- The foot plate on which a 2 kg robot walks over a level table, often standing on one foot.
- Datum: on the floor, under the crossing of the ankle's roll axis (x = 0, x outward) and pitch axis (y = 0, y forward).
- Ankle mount above, its underside 2 mm over the floor: M2 threads at x = -9 and 22, y = 4.75 and -21.25. Screws come from below and mustn't touch the table.
- The other foot's roll axis is 72.5 mm inward; the feet must pass each other.
- The weight, 20 N, acts up to 10 mm inside the roll axis in the walk, and up to 50 mm forward in a bow.
- Arms of 12 mm radius swing about the roll axis, 15 mm above the floor.
- 4,000 a year, half of them for left feet.

Balance sets the outline. A sole 88 mm wide, shifted 14 mm outward, reaches 30 mm inside the roll axis and leaves 12.5 mm to the other foot. Its flat reaches 26 mm inward, 16 mm past the weight. At 144 mm long it runs 79 mm ahead of the pitch axis, well past the bow's 50 mm.

It is 2 mm 5052 aluminium, laser cut, bent and powder coated. The long sides turn up into rims 10 mm high, dipping to 7 in the middle. Even at the dip the section has about 320 mm⁴ against 59 for flat sheet, over five times the stiffness along the foot. The rims also put a bend, not a cut edge, at each side. The ends taper to a 40 mm wide toe and heel.

Eight countersunk holes, in mirrored sets of four, let one piece serve either foot, and the heads stay off the table. Four 3.4 mm holes near the corners can take pads if the coat proves slippery.

The model, in build123d:

```python
"""Sole. The origin is the middle of its underside, 14 mm outward and 7 mm forward of the brief's datum; y runs backward, and x outward on a left foot."""

import math
from build123d import *

WHITE_T = 2  # forks, holders, hands, feet
M2_HOLE = 2.4
M3_HOLE = 3.4
HORN_PCD = 14
HORN_FACE, IDLER_FACE = 26.5, -24
FORK_SHIFT = (HORN_FACE + IDLER_FACE) / 2  # from the middle of the case to the middle of the fork
GRID = HORN_PCD / 2
ANKLE_SETBACK = GRID  # the ankle's roll fork is bolted one hole further back than its pitch fork
SOLE_L, SOLE_W, SOLE_TOE_W, SOLE_CLIP, SOLE_OUT, SOLE_Y = 144, 88, 40, 12, 14, -7
RIM_H, RIM_LOW, RIM_GAP, RIM_RAMP = 10, 7, 36, 6
SOLE_PADS = (64, 117)
MOUNT_FEET = [(x, y) for x in (-9, 22) for y in (-13, 13)]
SINK_D = 4.6  # for ISO 10642 M2


def both_sides(points):
    return [(side * x, y) for x, y in points for side in (-1, 1)]


def symmetric(half):
    """The outline of which this is the half at +x."""
    return [*half, *((-x, y) for x, y in reversed(half) if x)]


def channel(width, depth, t):
    """Section of a bent channel by its outside sizes: the web lies on y = 0, the legs run up +y."""
    with BuildSketch() as section:
        with Locations((0, depth)):
            RectangleRounded(width, 2 * depth, 2 * t)
            RectangleRounded(width - 2 * t, 2 * depth - 2 * t, t, mode=Mode.SUBTRACT)
        Rectangle(2 * width, 2 * depth, mode=Mode.INTERSECT)
    return section.sketch


def corners_at(sketch, points):
    return [v for v in sketch.vertices() if any(math.dist((v.X, v.Y), p) < 0.01 for p in points)]


def sole_sinks():
    """The mount's screws for a left and for a right foot."""
    return both_sides([(x - SOLE_OUT, y + ANKLE_SETBACK + FORK_SHIFT - SOLE_Y) for x, y in MOUNT_FEET])


rim_end, flat = SOLE_L / 2 - SOLE_CLIP, SOLE_W / 2 - 2 * WHITE_T
with BuildPart() as sole:
    extrude(Plane.XZ * channel(SOLE_W, RIM_H + 1, WHITE_T), amount=rim_end, both=True)
    with BuildSketch(Plane.YZ) as rim:
        crest = [(rim_end - RIM_RAMP, RIM_H), (RIM_GAP / 2 + RIM_H - RIM_LOW, RIM_H), (RIM_GAP / 2, RIM_LOW)]
        Polygon(*symmetric([(rim_end, 0), (rim_end, 2 * WHITE_T), *crest]), align=None)
        fillet(corners_at(rim, both_sides(crest)), 3)
    extrude(amount=SOLE_W, both=True, mode=Mode.INTERSECT)
    with BuildSketch() as ends:
        toe = [(SOLE_TOE_W / 2, SOLE_L / 2), (SOLE_TOE_W / 2, -SOLE_L / 2)]
        Polygon(*symmetric([toe[1], (flat, -rim_end), (flat, rim_end), toe[0]]), align=None)
        fillet(corners_at(ends, both_sides(toe)), 6)
    extrude(amount=WHITE_T)
    with GridLocations(*SOLE_PADS, 2, 2):
        Hole(M3_HOLE / 2)
    with Locations(*(Location((x, y, 0), (180, 0, 0)) for x, y in sole_sinks())):
        CounterSinkHole(M2_HOLE / 2, SINK_D / 2, counter_sink_angle=90)

result = sole.part
```
